A welding hose up to 45 mm across runs through the turning forearm joint of a robot, and this part keeps it off the joint's steel shaft, which has an 84 mm bore and shares the space with an 8 mm cable bundle. At the fixed end, whose stop face is the datum, it sits in a 54.92 mm bore 8 mm deep behind a 50 mm mouth; at the far end a 58 mm socket turns round it by ±155 degrees, beginning 260 mm from the datum and closed at 266.8 mm by a lip with a 51 mm opening. The hose slides and twists inside, from 5 to 40 °C, and 400 are needed a year.

The hose rubs along the whole length, so I choose acetal, which is smooth and wears slowly without grease. An extruded tube, 55 mm outside with a 2.5 mm wall, continues the 50 mm mouth with a step of 0.25 mm at most. It leaves at least 14.2 mm to the steel shaft for the 8 mm cable bundle.

At the fixed end it is 0.08 to 0.13 mm tight, enough to steady it. At the other end it stands 1.5 mm clear of the turning socket all round, or 1.25 mm with the tube at its largest. It needs no screw, because the stop face and the lip trap it between them.

The length is 263.5 mm. It reaches 3.5 mm into the socket and ends 3.3 mm short of the lip; acetal grows about 1.2 mm over that length when 40 K warmer. An extruded tube varies by a few tenths of a millimetre across, far more than the 0.08 mm of the fit, so I order it 55.1 to 55.5 mm outside. It is sawn to length and deburred, and the first 10 mm at the fixed end are turned to between 55.00 and 55.05 mm.

The model, in CadQuery:

```python
"""Hose liner."""

import cadquery as cq

LINER = (55, 2.5, 263.5)

d, wall, length = LINER

result = cq.Workplane("XY").circle(d / 2).circle(d / 2 - wall).extrude(length)
```
